- End skin of an outdoor cabinet, through which a hot-air duct blows out. Mean exhaust is about 123 °C.
- It fits between two side skins 1,297 mm apart and is 1,070 mm high, against a frame of 30 mm tube.
- The duct's axis is 140 mm left of the wall's middle, seen from outside, at mid-height. All positions below are from that axis.
- In assembly the finished duct slides in through this wall. It reaches 380 mm to each side, 391.2 mm down and 406.2 mm up.
- A collar on the duct's end, 800 x 840 mm, must stop against the outer face and cover the gap.
- A louvred hood is held by ten M6 screws, at ±421 mm across and at heights of 0, ±240 and ±443 mm. Its 10 kg flap, when raised, has its middle 545 mm out.
- Yearly need: 200.

One opening has to let the duct through and still stop its collar. It is 770 x 816 mm. That leaves 5 mm at each side of the duct and 1.8 mm over its highest point, while the collar laps the wall by 15 mm at the sides and 12 mm above and below. The duct can thus be built complete on the bench, and hot air cannot turn back into the cabinet.

The wall is a flat S235 sheet, 1,297 x 1,070 x 1.5 mm, laser cut, welded to the frame and powder coated with it.

The hood's screws need threads, and 1.5 mm of sheet holds only one and a half turns of M6. Ten 8.7 mm holes take self-clinching nuts, so the hood is fitted from outside alone. The raised flap adds 10 x 9.81 x 0.545 = 53 N m. Between the top and bottom screws, 886 mm apart, that is 60 N, which the sheet carries easily.

The model, in OpenSCAD:

```openscad
// Outlet wall. The origin is the middle of its outer face: x to the right seen from outside, y up, z outward.
// The duct's axis, from which the opening and the hood's holes are set out, lies at x = AIR_Y.

$fn = 96;

SKIN = 1.5;
CLINCH_HOLE = 8.7;
WIDTH = 1300;
HEIGHT = 1070;
INSIDE_W = WIDTH - 2 * SKIN;
AIR_Y = -140;
HOOD_SCREW_U = 421;
HOOD_SCREW_V = [-443, -240, 0, 240, 443];
AIR_OPENING = [770, 816];
AIR_CORNER_R = 3;

module rounded_rectangle(size, r) {
    offset(r = r)
        square([size[0] - 2 * r, size[1] - 2 * r], center = true);
}

module hood_holes() {
    for (side = [-1, 1], v = HOOD_SCREW_V)
        translate([side * HOOD_SCREW_U, v])
            circle(d = CLINCH_HOLE);
}

translate([0, 0, -SKIN])
    linear_extrude(height = SKIN)
        difference() {
            square([INSIDE_W, HEIGHT], center = true);
            translate([AIR_Y, 0]) {
                rounded_rectangle(AIR_OPENING, AIR_CORNER_R);
                hood_holes();
            }
        }
```
